A screw raises and lowers the saw's cutting head. This housing holds the screw's upper end and carries the gearbox that turns it. Datum: the top of the carriage plate it stands on.

- Plate: 25 thick, bore 80, four 11 holes on a 110 circle, screws from below.
- Screw: two taper roller bearings 30206 (30 x 62 x 17.25), their lower faces at -8 and +40. A 40 x 62 x 10 seal sits under the lower one.
- A lock nut, 45 across and 9 high, stands on the upper bearing. The locking screw in its side must be reachable once the gearbox is on.
- Gearbox: stands at +105 on four M8 on a 118.8 circle, at 45, -45, 120 and -120 degrees.

Thrust is 12 kN up or down, 20 kN at the peak. The bearings are greased. The plate is only 146 wide where the housing stands. Sixty a year, in a wet hall.

All seats are round and share one axis, so the housing is turned, from cast iron bar. Sixty a year would not repay a pattern.

The body is 140 across and 105 high, 3 inside the plate's edges. A spigot of 79.3 reaches 20 down into the plate and holds the seal and half of the lower bearing.

Both bearing seats are 62, bored 0.015 tight. Between them the bore narrows to 54. The cups bear on the two faces of that land, the upper one for a hanging load and the lower one for a push. The land's edges are chamfered by 1 and the cup's edge is rounded by about 1, so they meet on a ring from 56 to 60, which is 364 mm2. At 20 kN the shoulder sees 20,000 / 364 = 55 MPa, which cast iron bears easily. Above the upper seat the bore opens to 66, so the cup drops in freely.

The plate's screws enter four M10 threads from below, and the gearbox's screws four M8 from above. One side hole, M8 x 1, lies level with the lock nut. It takes a grease nipple, and with that out a hex key reaches the locking screw.

The model, in build123d:

```python
"""Thrust housing."""

import math
from build123d import *

COARSE = {3: 0.5, 4: 0.7, 5: 0.8, 6: 1, 8: 1.25, 10: 1.5, 12: 1.75, 14: 2, 16: 2, 20: 2.5}  # thread pitches
BORE_TIGHT = 0.015


def circle(d, count, start=0, middle=(0, 0)):
    turns = [math.radians(start + 360 * k / count) for k in range(count)]
    return [(middle[0] + d / 2 * math.cos(t), middle[1] + d / 2 * math.sin(t)) for t in turns]


BLOCK_H = 45
LIFT_BOX = (50, 60, 92, 85, 25, 42)
B30206 = (30, 62, 17.25)
CAR_PLATE = 25
CAR_DECK = BLOCK_H + CAR_PLATE
THRUST_D, THRUST_PILOT, THRUST_LOW, THRUST_UP, THRUST_TOP = 140, 80, 62, 110, 175
THRUST_SCREWS, THRUST_SEAL = circle(110, 4), 12  # the seal's seat lies under the lower bearing
NIPPLE_D, NIPPLE_PITCH, NIPPLE_L = 8, 1, 6  # grease nipples DIN 71412
MIDDLE_DOWN = (Align.CENTER, Align.CENTER, Align.MAX)
UNDER = Plane((0, 0, 0), (1, 0, 0), (0, 0, -1))


def outline(points):
    """A face through corners (x, y), or (x, y, radius) where they are rounded."""
    path = []
    for k, p in enumerate(points):
        here, before, after = (Vector(*q[:2]) for q in (p, points[k - 1], points[(k + 1) % len(points)]))
        if len(p) == 2:
            path.append([here])
            continue
        a, b = (before - here).normalized(), (after - here).normalized()
        half = math.radians(a.get_angle(b)) / 2
        leg = p[2] / math.tan(half)
        path.append([here + a * leg, here + (a + b).normalized() * (p[2] / math.sin(half) - p[2]), here + b * leg])
    edges = []
    for corner, following in zip(path, path[1:] + path[:1]):
        if len(corner) == 3:
            edges.append(Edge.make_three_point_arc(*corner))
        edges.append(Edge.make_line(corner[-1], following[0]))
    face = Face(Wire(edges))
    return face if face.normal_at().Z > 0 else -face


def drill(plane, points, d, depth):
    """Holes down from a plane."""
    with Locations(*[plane.location * Pos(*p) for p in points]):
        Cylinder(d / 2, depth, align=MIDDLE_DOWN, mode=Mode.SUBTRACT)


def tap(plane, points, d, depth, pitch=None):
    """Blind tapped holes, drilled two pitches deeper."""
    pitch = pitch or COARSE[d]
    drill(plane, points, d, depth)
    drill(plane, points, round(d - pitch + 0.01, 1), depth + 2 * pitch)


def turned(outside, inside=()):
    """Half the section of a turned piece, from (diameter, z) up its outside and up its bore."""
    bore = list(inside) or [(0, outside[0][1]), (0, outside[-1][1])]
    return Plane.XZ * outline([(d / 2, z) for d, z in list(outside) + bore[::-1]])


def steps(*lands, chamfer=1, bore=False):
    """A stepped profile from lands (diameter, from, to); the free corner of each land is chamfered."""
    way, points = -1 if bore else 1, []
    for k, (d, z0, z1) in enumerate(lands):
        free = [other is None or way * (d - other[0]) > 2 * chamfer + 0.5 for other in (lands[k - 1] if k else None, lands[k + 1] if k + 1 < len(lands) else None)]
        points += [(d - 2 * way * chamfer, z0), (d, z0 + chamfer)] if free[0] else [(d, z0)]
        points += [(d, z1 - chamfer), (d - 2 * way * chamfer, z1)] if free[1] else [(d, z1)]
    return points


def grease_way(d, z):
    """A hole from the +x side of a round housing into its bore, tapped M8 x 1 for a grease nipple."""
    drill(Plane.YZ.offset(d / 2), [(0, z)], NIPPLE_D, NIPPLE_L + 4)
    drill(Plane.YZ.offset(d / 2), [(0, z)], NIPPLE_D - NIPPLE_PITCH, d / 2)


LOCK_NUT_Z, LIFT_LOCK_NUT = THRUST_UP + B30206[2], (45, 9)
THRUST_NIPPLE_Z = LOCK_NUT_Z + LIFT_LOCK_NUT[1] / 2


def reducer_screws(size):
    r = size[5] * math.sqrt(2)
    return [(r * math.cos(math.radians(a)), r * math.sin(math.radians(a))) for a in (45, -45, 120, -120)]


low, up, top = (z - CAR_DECK for z in (THRUST_LOW, THRUST_UP, THRUST_TOP))
with BuildPart() as housing:
    bore = steps((B30206[1] - BORE_TIGHT, low - THRUST_SEAL, low + B30206[2]), (54, low + B30206[2], up), (B30206[1] - BORE_TIGHT, up, up + 16), (B30206[1] + 4, up + 16, top), bore=True)
    revolve(turned(steps((THRUST_PILOT - 0.7, low - THRUST_SEAL, 0), (THRUST_D, 0, top)), bore), Axis.Z)
    tap(UNDER, THRUST_SCREWS, 10, 20)
    tap(Plane.XY.offset(top), reducer_screws(LIFT_BOX), 8, 21)
    grease_way(THRUST_D, THRUST_NIPPLE_Z - CAR_DECK)  # with the nipple out, a hex key reaches the lock nut's screw through it

result = housing.part
```
